A harvest crate rides on a stainless steel tray on top of a carrier robot. It must not slide when the robot stops hard. Positions are from the tray's centre.

- Tray floor: flat, 436 x 518, with rims all round.
- Crate: plastic, base 320 x 460, up to 50 kg, set down by hand and not always square.
- Screw heads, 14 across and 4.4 high, at (±199, ±240). Keep clear of them.
- A hex key must pass straight down through the tray at (±120, ±190), through holes of 9, without lifting anything off.
- Sideways load: 245 N, a jolt of 0.5 g.
- Wet crates, fruit juice, sunlight, wiping down daily.
- 200 a year.

To hold 245 N under a 50 kg crate, the surface needs a friction of 0.5. Wet plastic on smooth steel won't give that, so the crate stands on rubber. I choose EPDM because it stands sun and water; its grip on a wet crate has to be tested.

The sheet is 350 x 490 mm, 15 mm larger than the crate all round, so a crate set down a little off still stands wholly on it. Its long edges stay 17 mm short of the screw heads, so it lies flat. The corners have a 15 mm radius and are less likely to be peeled up in wiping.

It is 1.5 mm thick: enough for grip, and too thin to roll under a sliding crate. Adhesive backing holds it to the tray.

Four 9 mm holes match those in the tray and let the key through. Outline and holes are cut together on a steel-rule die.

CAD program (CadQuery, mm):

```python
"""Tray mat. Keeps the crate from sliding in a stop."""

import cadquery as cq

CLEAR = {3: 3.4, 4: 4.5, 6: 6.6, 8: 9, 10: 11}
FLANGE_BOLT_Y = 190
RACK_X = 181
RACK_BOLTS_X = (RACK_X - 120, RACK_X + 120)
MAT, MAT_T = (350, 490), 1.5  # under the crate
BOTH = (-1, 1)
RACK_BOLTS = [(x, s * FLANGE_BOLT_Y) for s in BOTH for x in RACK_BOLTS_X]
KEY_HOLES = [(x - RACK_X, y) for x, y in RACK_BOLTS]  # for the hex key that passes down through the tray

mat = (
    cq.Workplane("XY")
    .box(*MAT, MAT_T, centered=(True, True, False))
    .edges("|Z")
    .fillet(15)
    .faces(">Z")
    .workplane(origin=(0, 0, MAT_T))
    .pushPoints(KEY_HOLES)
    .hole(CLEAR[8])
)

result = mat
```
